A servo motor's plain 24 mm shaft has to be gripped without play and connected to a bevel gear. Measure upwards from the bevel's apex.

- The motor shaft comes from above; its tip stops at 76.5.
- A clamp ring of 28 mm bore surrounds this part from 100 to 116 and squeezes it with 41 kN across one diameter. Below 100 its bore is 30 mm, down to the ring's end at 96. In line with the squeeze, a 4 mm pin at height 106 points inwards to 12.5 mm radius and must keep the ring from turning or lifting.
- A seal for a 42 mm land sits between 82 and 90.
- Two ball bearings, bore 35, inner rings 46.8 mm outside, fill 45 to 79.
- The bevel, bore 20, fills 26 to 45, with a 6 x 6 x 16 key centred at 35.5.

Torque is 48 Nm, doubled in a stop; the bevel pushes up with 1,140 N or down with 360 N. Speed 3,000 rpm. 400 a year.

The upper end must bend and spring back, the lower end must carry a gear. One piece of 42CrMo4 does both; it is turned, bored, slit and ground, with the seal land hardened.

The 24.03 mm bore ends at 69, 7.5 mm below the motor shaft's tip. The collet around it is 27.98 mm outside, so the wall is only 2 mm and closes easily. A 2 mm slit cuts both walls down to 96.5 and ends in a 4 mm cross hole, which avoids a sharp root. A 4.5 mm hole, a quarter turn from the slit, takes the ring's pin.

The 42 mm collar serves as seal land and as shoulder for the bearings. The 35 mm seat and the 20 mm nose both end 0.5 mm short of the parts they carry, so an M8 end screw with a 23 mm washer clamps bevel and bearings against the collar.

At the keyway a 16.5 mm section with an 8 mm hole remains: about 115 MPa at 96 Nm, taken as a round tube.

The part in CadQuery (millimetres):

```python
"""Input shaft."""

import cadquery as cq

PRESS = 0.02
K5 = 0.01
SLIP = 0.02
EDGE = 0.5
THREADS = {4: (0.7, 3.3, 4.5, 7), 6: (1, 5, 6.6, 10), 8: (1.25, 6.8, 9, 13), 12: (1.75, 10.2, 13.5, 18), 14: (1.5, 12.5, 15.5, 21)}
TAP_LEAD = 3  # pitches of drilled hole under a thread
INPUT_LIP_LEAD = (1.75, 4)
INPUT_BEARING = (35, 72, 17, 46.8)  # 7207 B back to back: the load lines span 62, and the lower one meets the mesh
INPUT_SEAL = (42, 72, 8)  # DIN 3760 form AS
BEVEL_FRONT = 26
BEVEL_BACK = 45
BEVEL_BORE = 20
BEVEL_KEY = (6, 6, 16, 3.5)
BEVEL_KEY_AT = 35.5
END_SCREW = (8, 20)
NOSE, NOSE_ROOT = BEVEL_FRONT + 0.5, BEVEL_BACK + 0.5  # both short of the stack, so that the end screw clamps it
COLUMN_TOP = 96.5
M8_DEPTH = 19
MOTOR_PLAY = 0.03
MOTOR_BORE = 24 + MOTOR_PLAY
ACCESS_Z = 9.5
UPPER_BEARING_AT = BEVEL_BACK + INPUT_BEARING[2]
COLLAR_AT = UPPER_BEARING_AT + INPUT_BEARING[2]
COLLAR_TOP, SLIT_END, BORE_END = 93.5, 96.5, 69
COLLET_D, COLLET_L, COLLET_STEP_D, SLIT, SLIT_HOLE = 28, 16, 29.5, 2, 4
CLAMP_D = 66
CLAMP_H = 20
CLAMP_PIN_HOLE = 4.5
CLAMP_AT = COLUMN_TOP + ACCESS_Z
COLLET_TOP = CLAMP_AT + CLAMP_H / 2


def outside(start, *steps):
    """The contour of a stepped outside, downward from z = start; each step is (diameter, the z where it ends, its lead-in if any)."""
    return stepped(start, steps, 1)


def stepped(start, steps, side):
    """Points as (diameter, z), with a chamfer on the ends and on each standing corner that has room for one."""
    points = []
    for k, (d, end, *lead) in enumerate(steps):
        room = lambda n: EDGE * (n in (-1, len(steps)) or side * (d - steps[n][0]) > 3 and start - end > 2)
        (wide, long), foot = lead[0] if lead else [room(k - 1)] * 2, room(k + 1)
        points += [(d - 2 * side * wide, start)] * bool(wide) + [(d, start - long), (d, end + foot)] + [(d - 2 * side * foot, end)] * bool(foot)
        start = end
    return points


INPUT_OUT = outside(COLLET_TOP, (COLLET_D - SLIP, COLLET_TOP - COLLET_L), (COLLET_STEP_D, COLLAR_TOP),
                    (INPUT_SEAL[0], COLLAR_AT, INPUT_LIP_LEAD), (INPUT_BEARING[0] + K5, NOSE_ROOT), (BEVEL_BORE + PRESS, NOSE))


def turned(out):
    points = [(0, out[0][1]), (0, out[-1][1])] + out[::-1]
    return (
        cq.Workplane("XZ")
        .polyline([(d / 2, z) for d, z in points])
        .close()
        .revolve(360, (0, 0, 0), (0, 1, 0))
    )


def tapped(body, face, size, depth):
    pitch, drill = THREADS[size][:2]
    for d, deep in ((size, depth), (drill, depth + TAP_LEAD * pitch)):
        body = body.faces(face).workplane(origin=(0, 0, 0)).hole(d, deep)
    return body


def keyway(key, shaft_d, at):
    return (
        cq.Workplane("YZ", origin=(shaft_d / 2 - key[3], 0, at))
        .slot2D(key[2], key[0] - PRESS, 90)
        .extrude(key[1])
    )


shaft = (
    turned(INPUT_OUT)
    .faces(">Z")
    .workplane(origin=(0, 0, 0))
    .cskHole(MOTOR_BORE, MOTOR_BORE + 2 * EDGE, 90, depth=COLLET_TOP - BORE_END)
)

slit = cq.Workplane("XY", origin=(0, 0, SLIT_END)).box(
    SLIT, CLAMP_D, COLLET_TOP - SLIT_END, centered=(True, True, False)
)
slit_hole = cq.Workplane("XZ", origin=(0, 0, SLIT_END)).circle(SLIT_HOLE / 2).extrude(CLAMP_D / 2, both=True)
pin_hole = cq.Workplane("YZ", origin=(0, 0, CLAMP_AT)).circle(CLAMP_PIN_HOLE / 2).extrude(COLLET_D / 2)

shaft = shaft.cut(slit).cut(slit_hole).cut(pin_hole)
shaft = shaft.cut(keyway(BEVEL_KEY, BEVEL_BORE, BEVEL_KEY_AT))
shaft = tapped(shaft, "<Z", END_SCREW[0], M8_DEPTH)

result = shaft
```
